- Four posts hold a sheet-steel cover in front of the aluminium plate of a vacuum chamber's door.
- Datum: the plate's front face. The cover's front sheet, of 2 mm mild steel, has its back 37 mm in front of it.
- An M5 screw comes through the plate from behind on each post's axis and stands out 10 mm.
- The plate's edge is 8 mm from the axis. At two of the posts a window frame begins 12 mm from the axis on the other side.
- The cover weighs about 3 kg. A 50 N pull at one end of its handle puts at most 37 N on one post.
- The cover must come off for service, and no fixing may mark its white front.
- Indoor air, plate at up to 80 °C. 120 a year.

No screw may show on the cover's front, so the post is welded to the back of the sheet and takes its screw from the door plate's side. S235 welds to mild sheet without trouble and is coated with it.

The post is a 12 mm round, 37 mm long. Its radius of 6 mm stays 2 mm inside the plate's edge and 6 mm clear of the window frame, so the whole end bears on the plate.

The M5 thread is 12 mm deep for the 10 mm of screw, and leaves a wall of 3.5 mm round it. Load is no concern: 37 N over π/4 x (12² - 5²) = 93 mm² is 0.4 MPa.

The posts are faced to length and tapped on a lathe. Four equal lengths keep the cover parallel to the door.

The part in build123d (millimetres):

```python
"""Door post."""

from build123d import *

DECK_T = 2
DOOR_Y = (-55, -8)
DOOR_PLATE_T = 16
ROOM_TAP_L = 12
PX = (1, 0, 0)
PY = (0, 1, 0)
PZ = (0, 0, 1)
ADD = Mode.ADD
CUT = Mode.SUBTRACT
TAP_DRILL, PITCH = {3: 2.5, 4: 3.3, 5: 4.2, 6: 5, 8: 6.8}, {3: 0.5, 4: 0.7, 5: 0.8, 6: 1, 8: 1.25}


def at(point, z_way=PZ, x_way=None):
    """The place whose origin is point and whose z and x axes point these ways."""
    return Location(Plane(point, x_dir=x_way or (PY if abs(tuple(z_way)[0]) > 0.9 else PX), z_dir=z_way))


def boss(d, points, way, length, mode=ADD):
    with Locations(*[at(p, way) for p in points]):
        Cylinder(d / 2, length, align=(Align.CENTER, Align.CENTER, Align.MIN), mode=mode)


def drill(d, points, way, depth):
    boss(d, points, way, depth, CUT)


def tap(d, points, way, depth):
    """Blind threads, their core holes two pitches deeper."""
    drill(d, points, way, depth)
    drill(TAP_DRILL[d], points, way, depth + 2 * PITCH[d])


def disc(d, z0, z1, mode=ADD):
    boss(d, [(0, 0, z0)], PZ, z1 - z0, mode)


FACE_BACK = DOOR_Y[0] + DECK_T

with BuildPart() as post:
    disc(12, 0, -DOOR_PLATE_T - FACE_BACK)
    tap(5, [(0, 0, 0)], PZ, ROOM_TAP_L)

result = post.part
```
